This part closes the front of a small motor and joins it to a gearbox. Distances run forward from the front end of the stator stack; angles are about the motor axis.

- Stack: 54.9 mm diameter. Its winding stands out 6 mm, within 51 mm diameter, with 0.5 mm film ahead of it.
- A stator lug at 0°, 2.8 mm wide and 2 mm thick, reaches 27.3 mm radius and sets the angle.
- Three M3 screws from behind, on 23.5 mm radius at 60, 180 and 300°, end at 15.5 mm.
- Bearing 22 × 7 mm, from 7 to 14 mm, free to slide; then a 1 mm wave washer gap and a 0.3 mm shim. The 8 mm shaft runs on to 23 mm.
- Gearbox tube: 62 mm outside, 54 mm bore, rear edge at 13 mm, bored 10.6 mm deep. Six M4 screws enter radially at 18.5 mm, at 30° and every 60°, to 20.6 mm radius.
- A gear thrust washer, 53 mm outside, rests on the part at 23 mm.
- 1 N m reaction; about 100 °C; 2,000 a year.

The part centres three things on one axis: stack, bearing and gearbox. I turn it from 6061-T6 bar, then drill and tap it. Aluminium also leads the winding's heat forward.

The stack sits 2 mm deep in a 55 mm seat. A half-open 3 mm hole in that seat takes the lug. The bearing pocket is 22.01 mm, so the outer ring can slide under the wave washer, and a 1.4 mm web backs the shim.

The gearbox slides on a 53.96 mm spigot, 10 mm long, whose end face carries the thrust washer. The spigot is thick, with a 32 mm recess, because it holds both sets of threads. The M3 holes are tapped 11.5 mm deep for screws that enter 8.5, and keep 2 mm of wall outside them. The M4 holes lie at least 30° from them in angle, so the two sets never meet.

The model, in build123d:

```python
"""Front bell. z points forward from its rear rim, which lies 2 mm behind the stack's front end: a distance in the brief is z - 2."""

import math
from build123d import *

STACK_D = 55
GEARBOX_D = 62
FRONT_BELL_L = 15
EDGE, LEAD_IN = 0.3, 0.5  # chamfers on bare edges and the stack's seat, and on the spigot and the bearing pocket
SPIGOT_PLAY = 0.04
SLIP = 0.01
PITCH = {2: 0.4, 2.5: 0.45, 3: 0.5, 4: 0.7, 5: 0.8}
BOLT_R = 23.5  # circle of the three M3 tie screws, which come from behind
STACK_SEAT = 2
SLOTS = 6
TOOTH_ANGLES = [k * 360 / SLOTS for k in range(SLOTS)]
TIE_ANGLES = TOOTH_ANGLES[1::2]
LUG_R = 25.9
LUG_SEAT_D = 3
LUG_SEAT_DEEP = 2.5
BELL_BORE = 52
SHAFT_HOLE = 16
FRONT_FLOOR, FRONT_SPIGOT_D, FRONT_SPIGOT_L, FRONT_RECESS_D, FRONT_WEB = 9, 54, 10, 32, 1.4
TIE_THREAD = 11.5
TIE_DRILL = 13.5
MOTOR_BEARING = (8, 22, 7)
SHIM_T = 0.3
WAVE_GAP = 1
RADIAL_SCREW_AT = 5.5
RADIAL_THREAD = 9.5
RADIAL_ANGLES = [30 + k * 60 for k in range(6)]


def polar(r, angle):
    return r * math.cos(math.radians(angle)), r * math.sin(math.radians(angle))


def ring_of(r, angles):
    return [polar(r, a) for a in angles]


def radial(r, angle, z):
    """A place on a round wall, with z pointing outward and x along the axis."""
    return Plane((*polar(r, angle), z), x_dir=(0, 0, 1), z_dir=(*polar(1, angle), 0)).location


def chamfered(outline):
    """The (r, z) corners of a turned outline whose rows are (diameter, z) or (diameter, z, chamfer)."""
    corners = [Vector(row[0] / 2, row[1]) for row in outline]
    points = []
    for k, (corner, row) in enumerate(zip(corners, outline)):
        neighbours = (corners[k - 1], corners[(k + 1) % len(corners)])
        points += [corner + (n - corner).normalized() * row[2] for n in neighbours] if len(row) > 2 else [corner]
    return [(p.X, p.Y) for p in points]


def half_section(outline):
    with BuildSketch(Plane.XZ) as sketch:
        with BuildLine():
            Polyline(chamfered(outline), close=True)
        make_face()
    return sketch.sketch


def tapped_hole(size, thread, drilled):
    Hole(size / 2, thread)
    Hole((size - PITCH[size]) / 2, drilled)


FRONT_BELL_END = FRONT_BELL_L + FRONT_SPIGOT_L
FRONT_SEAT = FRONT_FLOOR + MOTOR_BEARING[2] + SHIM_T + WAVE_GAP
FRONT_BELL_OUTLINE = [
    (STACK_D, 0, EDGE), (GEARBOX_D, 0, EDGE), (GEARBOX_D, FRONT_BELL_L, EDGE), (FRONT_SPIGOT_D - SPIGOT_PLAY, FRONT_BELL_L),
    (FRONT_SPIGOT_D - SPIGOT_PLAY, FRONT_BELL_END, LEAD_IN), (FRONT_RECESS_D, FRONT_BELL_END, EDGE), (FRONT_RECESS_D, FRONT_SEAT + FRONT_WEB),
    (SHAFT_HOLE, FRONT_SEAT + FRONT_WEB), (SHAFT_HOLE, FRONT_SEAT), (MOTOR_BEARING[1] + SLIP, FRONT_SEAT), (MOTOR_BEARING[1] + SLIP, FRONT_FLOOR, LEAD_IN),
    (BELL_BORE, FRONT_FLOOR), (BELL_BORE, STACK_SEAT), (STACK_D, STACK_SEAT)]
SPIGOT_WALL = (FRONT_SPIGOT_D - FRONT_RECESS_D) / 2

with BuildPart() as bell:
    revolve(half_section(FRONT_BELL_OUTLINE), Axis.Z)
    with Locations([(x, y, FRONT_FLOOR) for x, y in ring_of(BOLT_R, TIE_ANGLES)]):
        tapped_hole(3, TIE_THREAD, TIE_DRILL)
    with Locations((LUG_R, 0, STACK_SEAT)):
        Hole(LUG_SEAT_D / 2, LUG_SEAT_DEEP)
    with Locations([radial(FRONT_SPIGOT_D / 2, a, FRONT_BELL_L + RADIAL_SCREW_AT) for a in RADIAL_ANGLES]):
        tapped_hole(4, RADIAL_THREAD, SPIGOT_WALL + 1)

result = bell.part
```
